Under each rotor of a toy drone, a cover has to enclose the gears, let air through and take a 5 N upward knock on its underside; 300,000 are needed a year. Measured from the rotor axis on the parting plane, +x outward, an 18.3 mm gear spans z -11.3 to -9.3 above a 3.6 mm shaft head whose underside is at z -12, and a 3.5 mm pinion at x -10.35 also reaches z -12; with its propeller off the shaft is free to drop, and must not sink more than 0.3 mm. The upper cover has a 16 mm radius, a neck about 9.5 mm wide at x -28.5 round a 5 mm square tube, and 3 mm spigots 0.5 long for 1.4 mm screws at (0.5, ±13.55), while a third screw, 9 mm long, goes up at x -20 into the motor carrier, whose flat underside is at z -3.5 and whose thread ends at z 4.55.

The gear sets the shape: a drum 24 mm across with a lobe for the pinion, its floor at z -13.6 outside and -12.7 inside. That leaves 0.7 mm under the pinion and about 1.8 mm round the gear. I mould it in ABS with 0.9 mm walls, then paint it.

A ring on the floor rises to z -12.25. It stops the loose shaft after 0.25 mm, so the propeller's cross hole stays in line during a change.

The third screw's boss bears on the carrier's underside, with its head seated at z -4.5, so it passes a knock into the carrier. A raised plate joins all three screws. The two side screws sit in wells with their heads at z -1.7, and the seats there centre the upper cover.

Twelve slots, 1.8 mm wide, let air in through the floor and leave bars at least 2 mm wide between rows.

The model, in build123d:

```python
"""Pod bottom."""

import functools
import math
from bisect import bisect
from itertools import accumulate
from build123d import *

ROTOR_RADIUS = 139
DRAFT = 1.5
PIN_DRAFT = 0.6  # on core pins and in seats
SLIP = 0.15  # play of a tube, boss or bought part in its moulded seat
CLEAR_D = 1.5
WELL_D = 3.1
BOSS_D, WELL_BOSS_D = 3.2, 5
SPIGOT = 0.5  # each upper boss is centred this deep in the lower one
SCREW_SEAT = 1.7  # heads of the cover screws below the parting
STUD_D, STUD_HIGH = 2, 0.35
TUBE = 5
TUBE_START = 21.5
TUBE_LENGTH = 100
TUBE_HOLE = 2.5
POD_WALL = 0.9  # the thinnest that moulds well
POD_RADIUS, POD_DEEP, NECK_X = 16, 10.5, -28.5
POD_NECK = [  # x, half width, height, depth, fullness above, fullness below
    (-29, 4.6, 4.5, 4.6, 5, 5), (-26, 5.5, 4.8, 5.8, 4.6, 4.2), (-23, 6.8, 5.3, 6.9, 3.9, 3.5),
    (-20, 8.2, 6.3, 7.8, 3.2, 3.1), (-17, 9.7, 8.2, 8.6, 2.6, 2.8), (-14, 11.2, 10.7, 9.2, 2.3, 2.6),
    (-11, 12.6, 12.9, 9.7, 2.2, 2.5), (-8, 13.9, 14.5, 10.1, 2.1, 2.4), (-5, 15.1, 15.4, 10.3, 2, 2.3),
    (-2, 15.8, 15.9, 10.5, 2, 2.3),
]
FLASH = [(-27, 4.9, 3), (-21, 8.5, 2.6), (-12, 13, 1.6), (-4.5, 14.9, 0.6)]  # rib along the neck: x, y, half height
PLATEAU_Z, CHEEK_Z, KEEL_Z, DRUM_Z = 12, -5.3, -6, -13.6
KEEL_NOSE, KEEL_ROUND = (-23.6, 0), 2.35  # a raised plate that joins the three screws
DRUM_STUDS = [(-15, 0), (10, 0)]
DRUM_D, LOBE_D, LOBE_X, LOBE_BLEND = 24, 10.8, -12.3, 4
DRUM_SLOTS = [(-13, 1.5, 3.9), (-9.2, 2.4, 5.8), (-5.2, 2.5, 8.3), (-1.2, 2.8, 9.5), (2.8, 3, 9.5), (6.8, 2.5, 7.6)]  # x, from y, to y
DRUM_SLOT, DRUM_HOLES, DRUM_EYE = 1.8, (9.5, 2.6, 1.4), 2.6
POD_SCREWS = [(0.5, 13.55), (0.5, -13.55)]
TUBE_END = TUBE_START + TUBE_LENGTH - ROTOR_RADIUS
NECK_SCREW, NECK_SEAT = (TUBE_END - TUBE_HOLE, 0), -4.5
WHEEL_Z = -11.3
SOCKET_FACE = TUBE / 2 + 1
SHAFT_HEAD = (3.6, 0.7)
SHAFT_REST = (4.6, 0.25)  # a ring on the drum's floor, and its gap: it keeps the cross hole in line while a propeller is changed


def tan(degrees):
    return math.tan(math.radians(degrees))


def polar(radius, degrees, across=0):
    c, s = math.cos(math.radians(degrees)), math.sin(math.radians(degrees))
    return radius * c - across * s, radius * s + across * c


def post(at, d, z0, z1, draft=DRAFT):
    """A boss or core pin, d across at z0, that narrows toward z1; a negative draft widens it."""
    plane = Plane((*at, z0), z_dir=(0, 0, z1 - z0))
    if not draft:
        return Solid.make_cylinder(d / 2, abs(z1 - z0), plane)
    return Solid.make_cone(d / 2, d / 2 - abs(z1 - z0) * tan(draft), abs(z1 - z0), plane)


def pad(outline, z0, z1, draft=DRAFT, inset=0):
    """An outline, set in by inset, drawn from z0 to z1 with draft."""
    with BuildSketch() as base:
        add(outline)
        if inset:
            offset(amount=-inset, kind=Kind.INTERSECTION)
    with BuildPart() as body:
        extrude(base.sketch, amount=abs(z1 - z0), taper=draft)
        if z1 < z0:
            mirror(about=Plane.XY, mode=Mode.REPLACE)
    return body.part.moved(Pos(0, 0, z0))


def rectangle(x0, x1, y0, y1):
    with BuildSketch() as outline:
        with Locations(((x0 + x1) / 2, (y0 + y1) / 2)):
            Rectangle(abs(x1 - x0), abs(y1 - y0))
    return outline.sketch


def block(x0, x1, y0, y1, z0, z1):
    return Solid.make_box(abs(x1 - x0), abs(y1 - y0), abs(z1 - z0), Plane((min(x0, x1), min(y0, y1), min(z0, z1))))


def polygon(points):
    if sum(a[0] * b[1] - a[1] * b[0] for a, b in zip(points, points[1:] + points[:1])) < 0:
        points = points[::-1]
    with BuildSketch() as outline:
        with BuildLine():
            Polyline(*points, close=True)
        make_face()
    return outline.sketch


def stud(body, at, side):
    """A small dome on top of a body (side 1) or under it (side -1)."""
    spot, normal = max(body.find_intersection_points(Axis((*at, 40 * side), (0, 0, -side))), key=lambda hit: side * hit[0].Z)
    radius = (STUD_D**2 / 4 + STUD_HIGH**2) / (2 * STUD_HIGH)
    return Solid.make_sphere(radius, Plane(spot - normal * (radius - STUD_HIGH), z_dir=normal), angle1=35)


def screw_well(at, boss=BOSS_D, well=WELL_D):
    """The head's well, the shank's hole, and the seat of the upper boss."""
    with BuildPart() as hole:
        add([post(at, well, -SCREW_SEAT, -9, -PIN_DRAFT), post(at, CLEAR_D, 1, -3, 0), post(at, boss + SLIP, -SPIGOT, 1, -1)])
    return hole.part


def pod_section(x, half, high, power, base):
    """An arch across x from its feet at z = base up, or down, to z = high; power 2 is an ellipse, 5 nearly square."""
    rise, lean = high - base, tan(DRAFT) * abs(high - base)
    turns = [k * math.pi / 400 for k in range(401)]
    lift = [abs(math.sin(t)) ** (2 / power) if 0 < k < 400 else 0 for k, t in enumerate(turns)]
    fine = [Vector(x, (half - lean * r) * math.copysign(abs(math.cos(t)) ** (2 / power), math.cos(t)), base + rise * r) for t, r in zip(turns, lift)]
    run = [0, *accumulate((b - a).length for a, b in zip(fine, fine[1:]))]
    spots = [(bisect(run, s := run[-1] * k / 12) - 1, s) for k in range(1, 12)]
    points = [fine[0], *(fine[i] + (fine[i + 1] - fine[i]) * ((s - run[i]) / (run[i + 1] - run[i])) for i, s in spots), fine[-1]]
    ways = [Vector(0, -lean, way * rise).normalized() * (run[-1] / 12) for way in (1, -1)]
    return Wire([Edge.make_spline(points, ways, parameters=list(range(13)), scale=False), Edge.make_line(fine[-1], fine[0])])


@functools.cache
def pod_bowl(side, inset):
    """Half of a pod, a ball that runs out into its neck, cut flat; with an inset, the room in it."""
    column = 2 if side > 0 else 3
    rows = []
    for k, row in enumerate(POD_NECK):
        a, b = POD_NECK[max(k - 1, 0)], POD_NECK[min(k + 1, len(POD_NECK) - 1)]
        half, high = (row[i] - inset * math.hypot(1, (b[i] - a[i]) / (b[0] - a[0])) for i in (1, column))
        rows.append((row[0], half, high, row[column + 2]))
    for turn in range(4, 85, 10):
        half, x = polar(POD_RADIUS - inset, turn)
        rows.append((x, half, polar((POD_RADIUS if side > 0 else POD_DEEP) - inset, turn)[0], rows[-1][3]))
    with BuildPart() as bowl:
        add(Solid.make_loft([pod_section(x, half, side * high, power, -side * 0.4 * bool(inset)) for x, half, high, power in rows]))
        flat = (PLATEAU_Z if side > 0 else CHEEK_Z) - side * inset
        add(pad(rectangle(NECK_X + inset - tan(DRAFT), 20, -20, 20), -side, flat), mode=Mode.INTERSECT)
    return bowl.part


def neck_flash(side, hand):
    with BuildPart() as flash:
        for x, y, high in FLASH:
            with BuildSketch(Plane.YZ.offset(x)):
                add(polygon([(hand * a, side * b) for a, b in ((y, 0), (y - 0.15 * high, 0.7 * high), (y - 2.2, high + 0.9), (y - 2.2, 0))]))
        loft(ruled=True)
    return flash.part


def neck_notch(side):
    half = (TUBE + SLIP) / 2
    return block(NECK_X - 1, NECK_X + 2, -half, half, -side, side * half)


def pod_drum(inset=0):
    """The drum round the main gear, with its lobe for the pinion."""
    big, small = DRUM_D / 2 + LOBE_BLEND, LOBE_D / 2 + LOBE_BLEND
    x = (big**2 - small**2 + LOBE_X**2) / (2 * LOBE_X)
    centre, lobe = Vector(x, math.sqrt(big**2 - x**2)), Vector(LOBE_X, 0)  # of the blend between the two
    a, b = centre.normalized() * (DRUM_D / 2 - inset), lobe + (centre - lobe).normalized() * (LOBE_D / 2 - inset)
    with BuildSketch() as plan:
        with BuildLine():
            ThreePointArc((a.X, -a.Y), (DRUM_D / 2 - inset, 0), a)
            ThreePointArc(b, (LOBE_X - LOBE_D / 2 + inset, 0), (b.X, -b.Y))
            RadiusArc(a, b, LOBE_BLEND + inset)
            RadiusArc((b.X, -b.Y), (a.X, -a.Y), LOBE_BLEND + inset)
        make_face()
    return pad(plan.sketch, CHEEK_Z + 1.2, DRUM_Z + inset, 1)


def pod_keel(inset=0):
    with BuildSketch() as plan:
        add(polygon([KEEL_NOSE, *POD_SCREWS]))
        offset(amount=KEEL_ROUND - inset)
    return pad(plan.sketch, -0.3, KEEL_Z + inset, PIN_DRAFT)


REST_Z = WHEEL_Z - SHAFT_HEAD[1] - SHAFT_REST[1]

with BuildPart() as room:
    add(pod_bowl(-1, POD_WALL))
    add([pod_drum(POD_WALL), pod_keel(POD_WALL)])
    add([post(at, WELL_BOSS_D - 0.2, 0, KEEL_Z, -1) for at in POD_SCREWS], mode=Mode.SUBTRACT)
    add(post(NECK_SCREW, WELL_BOSS_D - 0.2, -SOCKET_FACE, KEEL_Z, -1), mode=Mode.SUBTRACT)
    add(post((0, 0), SHAFT_REST[0], REST_Z, DRUM_Z, -DRAFT), mode=Mode.SUBTRACT)
with BuildPart() as cover:
    add(pod_bowl(-1, 0))
    add([neck_flash(-1, hand) for hand in (1, -1)])
    add([pod_drum(), pod_keel()])
    fillet(cover.faces().sort_by(Axis.Z)[0].edges(), 0.6)
    add([stud(pod_drum(), at, -1) for at in DRUM_STUDS])
    add(room.part, mode=Mode.SUBTRACT)
    add([screw_well(at, BOSS_D - 0.2, WELL_D - 0.2) for at in POD_SCREWS], mode=Mode.SUBTRACT)
    add([post(NECK_SCREW, WELL_D - 0.2, NECK_SEAT, KEEL_Z - 0.5, -1), post(NECK_SCREW, CLEAR_D, 0, KEEL_Z, 0), neck_notch(-1)], mode=Mode.SUBTRACT)
    with BuildSketch(Plane.XY.offset(DRUM_Z)):
        Circle(DRUM_EYE / 2)
        for s in (1, -1):
            for x, y0, y1 in DRUM_SLOTS:
                with Locations((x, s * (y0 + y1) / 2)):
                    SlotOverall(y1 - y0, DRUM_SLOT, rotation=90)
            with Locations((DRUM_HOLES[0], s * DRUM_HOLES[1])):
                Circle(DRUM_HOLES[2] / 2)
    extrude(amount=REST_Z - DRUM_Z, mode=Mode.SUBTRACT)

result = cover.part
```
